When a driverless sweeper has stopped, someone pushes it away by a handle that otherwise lies folded in its top. Distances are from the hinge axis, toward the nose.

- Two steel hinge tangs, 151.5 mm either side of the centre line, are 19.6 mm wide and 18.4 high. Each is cross-drilled for 6 mm spring pins at 30 and 85 mm. The hinges' knuckles reach out to 13 mm.
- Folded, the handle lies in a gutter round the control panel. Its walls are 134 and 169 mm from the centre line, and its front runs from 397 to 432 mm. The outer corner radius is 112 mm, the inner 77.
- The gutter's floor is 27 mm below the axis; a rest for the handle is 13 mm below.
- It locks open at 105° and takes a push of 200 N at the front.
- Comfortable for bare hands; 2,000 a year.

The gutter dictates a bow, and the tangs need sockets at its ends. A channel open underneath provides both: about 28 mm wide, 26 deep, with 3.5 mm walls. The palm meets a closed, rounded top, and the tangs slide into the open ends. The fingers curl round the channel's two rims, and square edges on a 3.5 mm wall would cut into bare hands, so both edges of each rim are rounded by 1 mm. That leaves 1.5 mm of flat to lie on the rest.

It is injection moulded in PA6-GF30. A channel leaves the mould straight down with 1° of draft and has no thick section to sink. The mould's halves part 1 mm above the foot of the rims, where their outer rounding begins. The 6.2 mm pin holes are drilled across in a jig afterwards, so the mould needs no side cores.

The outer edge follows the gutter with about 4 mm of play, round a 108 mm corner.

The legs are most stressed at the front pins. Half of 200 N at 330 mm gives 33 Nm. The drilled channel has a section modulus of about 940 mm³, so it sees 35 MPa, around a third of the strength of moist glass-filled nylon.

The model, in CadQuery:

```python
"""Push handle, drawn folded. The hinge axis lies at y = 240, z = 609; the nose points to -y, z is up, and x = 0 is the centre line."""

import math
import cadquery as cq

WALL = 3.5
DRAFT = 1
RECESS_HALF = 169
RECESS_FRONT = -192
RECESS_R = 112
HANDLE_WIDTH, HANDLE_PIVOT, HANDLE_HALF_DEPTH = 28, (240, 609), 13
HANDLE_PIN_YS = (155, 210)
HANDLE_HOLE = 6.2
RIM_R = 1  # on both edges of each rim


def contour(z, back, grow):
    """The U-shaped outline at height z, closed at y = back and moved outward by grow."""
    half = RECESS_HALF - 3 + grow
    front = RECESS_FRONT + 3 - grow
    r = RECESS_R - 3 + grow
    x, y = half - r, front + r  # centre of the corner arc
    m = r * math.sqrt(0.5)
    return (
        cq.Workplane("XY", origin=(0, 0, z))
        .moveTo(half, back)
        .lineTo(-half, back)
        .lineTo(-half, y)
        .threePointArc((-x - m, y - m), (-x, front))
        .lineTo(x, front)
        .threePointArc((x + m, y - m), (half, y))
        .close()
        .val()
    )


def prism(back, start, end, grow):
    """The outline from height start to end; it widens toward end by DRAFT."""
    widening = abs(end - start) * math.tan(math.radians(DRAFT))
    wires = [contour(start, back, grow), contour(end, back, grow + widening)]
    return cq.Workplane(obj=cq.Solid.makeLoft(wires, True))


def handle_form(t):
    """A solid bar round the control panel, t inside the handle's outer faces. The channel is the bar at 0 less the bar at one wall."""
    y, z = HANDLE_PIVOT
    low, high = z - HANDLE_HALF_DEPTH - bool(t), z + HANDLE_HALF_DEPTH - t
    return (
        prism(y + 40, high, low, -1 - t)
        .cut(prism(y + 100, low - 1, high + 1, t - HANDLE_WIDTH - 0.5))
        .faces(">Z")
        .edges("not >Y")
        .fillet(max(4 - t, 0.5))
    )


end = HANDLE_PIVOT[0] - HANDLE_HALF_DEPTH - 1.5

# the hinges' tangs enter here
tang_space = (
    cq.Workplane("YZ")
    .polyline([(end + 1, 590), (end - 0.5, 630), (400, 630), (400, 590)])
    .close()
    .extrude(200, both=True)
)

handle = (
    handle_form(0)
    .cut(handle_form(WALL))
    .cut(tang_space)
    .faces("<Z")
    .edges("not >Y")
    .fillet(RIM_R)  # the fingers curl round these
)

handle_pins = (
    cq.Workplane("YZ")
    .pushPoints([(y, HANDLE_PIVOT[1]) for y in HANDLE_PIN_YS])
    .circle(HANDLE_HOLE / 2)
    .extrude(180, both=True)
)

result = handle.cut(handle_pins)
```
